- Right-hand landing leg of a 1.85 kg camera drone. It joins the belly to two foam pads on the ground.
- Datum: on the ground under the craft's centre; x right, y forward, z up.
- Belly: a flat seat at z = 147, from x = 34.7 to 70.8 and y = -38.3 to 14.3, in a pocket that is open outboard; inboard corner radius 3. It has four blind holes for 2.2 mm thread-forming screws at x = 40 and 62, y = -26 and 5.
- Pads: 13 (x) x 32 (y) x 12 mm thick, standing on the ground, centred at x = 136, y = -94 and 127.
- A camera swings ahead of y = 40; stay outboard of x = 60 there.
- Load: 90 N upward, shared by the pads, in a level landing at 10 g.
- Outdoors, 0 to 35 °C, sun, grass and grit.
- 100,000 a year.

The load stands far outboard of its fixing, so the leg has to bend without cracking. I mould it in unfilled PA6, which is tougher than a glass-filled grade.

The flange is 35 x 52 mm and about 3 mm thick. The 90 N acts at x = 136, 66 mm outside its edge at x = 70. The inner screws are 30 mm from that edge, so they share 90 × 66 / 30 = 198 N, about 100 N each if evenly loaded.

From the flange the leg sweeps out and down as a channel with 2 mm walls, open on the inboard side. That gives it depth against bending without thick sections that would sink. Two windows pierce it.

The skid is about 270 mm long, hollow from below, with 1.6 mm walls and cross ribs. Its outer wall thins toward the rim, and a strip sunk 0.6 mm into it between the shoes leaves only 0.7 to 0.9 mm from z = 18.5 to 24. That band is 5.5 mm high and fills from the thicker wall above it. A shoe at each end takes the top 2 mm of its pad with 0.1 mm of play all round, so the pad is glued in, and two ribs in the shoe back the foam at z = 12. Between the shoes the rim rises from z = 15.5 to 18.5.

CAD program (CadQuery, mm):

```python
"""Right leg."""

import math
import cadquery as cq

COVE, ROOT = 0.8, 0.5  # radii in the inside corners between walls, and at the roots of ribs and bosses
LEG_TOP, SKID_IN, SKID_RIM, LEG_WALL, SKID_WALL = 147, 134, 15.5, 2, 1.6
LEG = [(28, 147.5, SKID_IN, 66, -14), (38, 145.5, SKID_IN, 51, -2), (50, 142, 131, 40, 2), (78, 129, 117.5, 30.5, -7), (105, 110.5, 95.5, 21, -18), (127, 90.5, 71.5, 13, -28),
       (LEG_TOP + 3, 65, 42, 12.5, -38)]
LEG_WINDOWS = [[(29.5, 45), (13.5, 45), (0, 95), (6.5, 106), (12.5, 100)], [(-8, 117), (-20, 138), (-4, 138), (-1, 129)]]  # y, z
SKID = [(-116, 142.5, 26.5), (-70, 146.5, 32), (-20, 149, 36.5), (25, 150, 37.5), (70, 149, 36), (115, 146.5, 32), (160, 142.5, 27.5)]
SKID_ENDS = [[(-106, 30), (-114, 14)], [(150, 31), (157, 22), (148, 14)]]  # y, z
SKID_FIN, SKID_ARCH = (-72, 104), 18.5  # between the shoes the rim rises
PAD_X, PAD_Y, PAD = 136, (-94, 127), (13, 32, 12)
FLANGE_X, FLANGE_Y, FLANGE_T = (35, 70), (-38, 14), 3
LEG_SCREW_X, LEG_SCREW_Y = (40, 62), (-26, 5)
LEG_SCREWS = [(x, y) for x in LEG_SCREW_X for y in LEG_SCREW_Y]
CLEAR = 2.5
FAR = 400


def tan(degrees):
    return math.tan(math.radians(degrees))


def row_at(rows, s):
    """The row at station s, on curves that pass through the given rows and never overshoot them."""
    rates = [[(q - p) / (b[0] - a[0]) for p, q in zip(a, b)] for a, b in zip(rows, rows[1:])]
    slopes = [rates[0], *([2 * p * q / (p + q) if p * q > 0 else 0 for p, q in zip(a, b)] for a, b in zip(rates, rates[1:])), rates[-1]]
    k = min(max(sum(r[0] <= s for r in rows) - 1, 0), len(rows) - 2)
    h = rows[k + 1][0] - rows[k][0]
    t = (s - rows[k][0]) / h
    return [(1 + 2 * t) * (1 - t) ** 2 * a + t * (1 - t) ** 2 * h * p + t * t * (3 - 2 * t) * b + t * t * (t - 1) * h * q
            for a, b, p, q in zip(rows[k], rows[k + 1], slopes[k], slopes[k + 1])]


def outline(corners, put, arcs=False):
    """A closed wire through corners (u, v, blend); put(u, v) is where a corner lies in space. A blend is a parabola, or an arc, that starts so far from its corner."""
    points, spans = [cq.Vector(put(c[0], c[1])) for c in corners], []
    for k, p in enumerate(points):
        blend, sides = corners[k][2] if len(corners[k]) > 2 else 0, (points[k - 1], points[(k + 1) % len(points)])
        backs = [min(blend, 0.46 * (q - p).Length) for q in sides]
        a, b = (p + (q - p).normalized() * (min(backs) if arcs else back) for q, back in zip(sides, backs))
        spans.append((a, p, b) if blend else (p,))
    edges = []
    for span, after in zip(spans, spans[1:] + spans[:1]):
        if len(span) == 3:
            edges.append(cq.Edge.makeTangentArc(span[0], span[1] - span[0], span[2]) if arcs else cq.Edge.makeBezier(list(span)))
        if (after[0] - span[-1]).Length > 1e-6:
            edges.append(cq.Edge.makeLine(span[-1], after[0]))
    return cq.Wire.assembleEdges(edges)


def inset(corners, wall, rates=None):
    """The corners, a wall further in. rates: how fast each corner moves along a loft, so that slanted walls keep their thickness."""
    if not wall:
        return corners
    points, lines, out = [complex(c[0], c[1]) for c in corners], [], []
    pairs = list(zip(points, points[1:] + points[:1]))
    hand = math.copysign(1, sum((a.conjugate() * b).imag for a, b in pairs))
    for k, (a, b) in enumerate(pairs):
        way = (b - a) / abs(b - a)
        slope = ((rates[k] + rates[(k + 1) % len(points)]) / 2 / way).imag if rates else 0
        lines.append((a + way * 1j * hand * wall * math.hypot(1, slope), way))
    for k, corner in enumerate(corners):
        (p, u), (q, v) = lines[k - 1], lines[k]
        at, turn = p + u * ((q - p) / v).imag / (u / v).imag, v / u
        blend = corner[2] if len(corner) > 2 else 0
        out.append((at.real, at.imag, max(blend - wall * hand * turn.imag / (1 + turn.real), 0.4) if blend else 0))
    return out


def skin(rows, section, along, wall=0, span=None, steps=14):
    """A smooth solid along "x", "y" or "z" through section(*row); with a wall, the room inside it."""
    first, last = span or (rows[0][0], rows[-1][0])
    wires = []
    for k in range(steps + 1):
        s = first + (last - first) * k / steps
        before, here, after = (section(*row_at(rows, s + d)) for d in (-2, 0, 2))
        rates = [complex(b[0] - a[0], b[1] - a[1]) / 4 for a, b in zip(before, after)]
        wires.append(outline(inset(here, wall, rates), laid(along, s)))
    return cq.Workplane(obj=cq.Solid.makeLoft(wires))


def laid(along, s):
    return {"x": lambda u, v: (s, u, v), "y": lambda u, v: (u, s, v), "z": lambda u, v: (u, v, s)}[along]


def prism(corners, along, start, end, draft=0):
    """The outline drawn out from start to end; with draft it narrows on the way."""
    wire = outline(corners, laid(along, start), True)
    if draft:
        far_wire = outline(inset(corners, abs(end - start) * tan(draft)), laid(along, end), True)
        solid = cq.Solid.makeLoft([wire, far_wire], True)
    else:
        solid = cq.Solid.extrudeLinear(cq.Face.makeFromWires(wire), cq.Vector(laid(along, end - start)(0, 0)))
    return cq.Workplane(obj=solid)


def oblong(u0, u1, v0, v1, blend=0):
    return [(u0, v0, blend), (u1, v0, blend), (u1, v1, blend), (u0, v1, blend)]


def slab(x, y, z, draft=0, blend=0):
    """A block between two x, two y and two z; with draft it narrows toward the second z."""
    return prism(oblong(*x, *y, blend), "z", *z, draft)


def ridges(body, where, least=40):
    """The sharp outer edges of a body, whose middles lie there. A room's ridges are the inside corners of the piece round it."""
    shape = body.val()

    def sharp(edge):
        at = edge.positionAt(0.5)
        if not where(at):
            return False
        faces = edge.ancestors(shape, "Face").Faces()
        if len(faces) != 2:
            return False
        a, b = (face.normalAt(at).normalized() for face in faces)
        # just beside an outer edge lies air, beside a hollow one material
        return math.degrees(a.getAngle(b)) > least and not shape.isInside(at + (a - b).normalized() * 0.01)

    return body.edges().filter(sharp)


def leg_section(z, outer, inner, front, rear):
    return [(inner - 8, rear - 0.4), (outer - 4.5, rear + 0.4, 1.5), (outer, rear + 5, 2), (outer, front - 5, 2), (outer - 4.5, front - 0.4, 1.5), (inner - 8, front + 0.4)]


def inside_leg():
    """All that lies inboard of the leg's open side."""
    edge = [(row_at(LEG, z)[2], z) for z in range(40, LEG[-1][0] + 1, 10)]
    return (
        cq.Workplane("XZ", origin=(0, -FAR / 2, 0))
        .spline(edge)
        .lineTo(edge[-1][0], FAR)
        .lineTo(-FAR, FAR)
        .lineTo(-FAR, -FAR)
        .lineTo(edge[0][0], -FAR)
        .close()
        .extrude(-FAR)
    )


def leg_body(wall=0):
    body = skin(LEG, leg_section, "z", wall, span=(LEG[0][0] + 3, LEG[-1][0]), steps=17)
    for corners, (start, end) in zip(LEG_WINDOWS, [(88, 150), (50, 108)]):
        body = body.cut(prism(inset([(*c, 3) for c in corners], -wall * 0.8), "x", start, end, -0.7))
    return body


def skid_body(wall=0):
    section = lambda y, outer, top: [(SKID_IN - 0.3, 2), (outer - 0.3 * (not wall) + 0.4 * bool(wall), 2), (outer, top - 4.5, 1.5), (SKID_IN + 0.3 * bool(wall), top, 1 + 1.3 * wall)]
    rear, front = SKID_ENDS
    shoes = PAD_Y[0] - PAD[1] / 2 - 0.8, PAD_Y[1] + PAD[1] / 2 + 1.4  # the hollow ends within them
    below = [(shoes[0], 20), (shoes[0], 0), (shoes[1], 0), (shoes[1], 20)] if wall else [(rear[1][0] - 7, rear[1][1] - 14), (front[2][0] - 9, 6), front[1]]
    ends = [(rear[0][0] + 7, rear[0][1] + 14), *below, (front[0][0] - 10, 44)]
    return skin(SKID, section, "y", wall, steps=6).intersect(prism(inset(ends, wall), "x", SKID_IN - 3, SKID_IN + 20, 0 if wall else 3))


def shoe(y):
    x, wide, long = PAD_X, PAD[0] / 2 + 1.6, PAD[1] / 2 + 1.6
    side = [(x - wide, PAD[2] - 2), (x + wide, PAD[2] - 2), (x + wide, SKID_RIM + 0.2), (x + wide - 2.4, PAD[2] + 4.6), (SKID_IN - 1, PAD[2] + 4.6), (x - wide, PAD[2] + 1.8)]
    ends = [(x - wide - 1, y - long + 0.2), (SKID_IN, y - long), (x + wide + 1, y - long + 0.2), (x + wide + 1, y + long - 0.2), (SKID_IN, y + long), (x - wide - 1, y + long - 0.2)]
    return prism(side, "y", y - long - 1, y + long + 1).intersect(prism(ends, "z", 0, 30))


def skid_room(wall):
    """The skid is open below, and is cored up into the leg's foot."""
    return skid_body(wall).union(slab((SKID_IN + wall + 1.6, 144.6 - wall), (1 + wall, 47 - wall), (20, 40.2 - wall), 1))


def flange_under(x):
    return LEG_TOP - FLANGE_T + (LEG_SCREW_X[0] - x) * tan(0.6)


def make_right_leg():
    skid = skid_body().cut(slab((120, 160), (-130, 170), (0, SKID_RIM)))
    for y in PAD_Y:
        skid = skid.union(shoe(y))
    fin = lambda top: [(SKID_FIN[0], SKID_RIM - 1), (SKID_FIN[0] + 12, top), (SKID_FIN[1] - 12, top), (SKID_FIN[1], SKID_RIM - 1)]
    skid = skid.cut(prism(fin(SKID_ARCH), "x", 125, 155))
    skid = skid.cut(prism(fin(SKID_ARCH + 5.5), "x", 141, 155, -3).cut(skid_body().translate((-0.6, 0, 0))))  # the sunk strip along its side

    hollow = skid_room(SKID_WALL)
    ribs = [(y, SKID_RIM + 1) for y in range(-56, 101, 28)] + [(y + step, PAD[2]) for y in PAD_Y for step in (-7, 7)]
    for y, low in ribs:
        hollow = hollow.cut(slab((130, 152), (y - 0.6, y + 0.6), (low, 45), -0.6))
    for y in PAD_Y:
        hollow = hollow.cut(slab((PAD_X + PAD[0] / 2 - 0.2, 152), (y - PAD[1] / 2 - 1.8, y + PAD[1] / 2 + 1.8), (0, 45), -0.6))
    hollow = ridges(hollow, lambda at: at.z > SKID_RIM + 2 and PAD_Y[0] - 10 < at.y < PAD_Y[1] + 10).fillet(ROOT)

    channel = leg_body(LEG_WALL).intersect(prism([(50, 39), (170, 41), (170, LEG_TOP - 3.7), (30, LEG_TOP - 2.2)], "y", -60, 80))
    channel = ridges(channel, lambda at: at.x > row_at(LEG, at.z)[2] - 2).fillet(COVE)

    flange = slab(FLANGE_X, FLANGE_Y, (LEG_TOP - 5, LEG_TOP), blend=3).cut(
        prism([(x, flange_under(x)) for x in (20, 90)] + [(90, 130), (20, 130)], "y", -60, 40)
    )
    pads = (
        cq.Workplane("XY")
        .pushPoints([(PAD_X, y) for y in PAD_Y])
        .box(PAD[0] + 0.2, PAD[1] + 0.2, PAD[2], centered=(True, True, False))
    )
    screws = cq.Workplane("XY", origin=(0, 0, LEG_TOP - 4)).pushPoints(LEG_SCREWS).circle(CLEAR / 2).extrude(5)
    toe = [(146, 17.8, 0.8), (149.6, 17.8, 0.8), (153.6, 21.6, 0.8), (151, 23.6, 0.8), (146, 23.8, 0.8)]
    return (
        leg_body()
        .cut(channel)
        .cut(inside_leg())
        .cut(slab((20, 100), (-60, 40), (LEG_TOP - 1.6, 170)))
        .union(flange)
        .union(skid)
        .cut(hollow)
        .cut(pads)
        .cut(screws)
        .cut(prism(toe, "x", SKID_IN - 1, 140.2, 1))  # cores the toe
    )


result = make_right_leg()
```
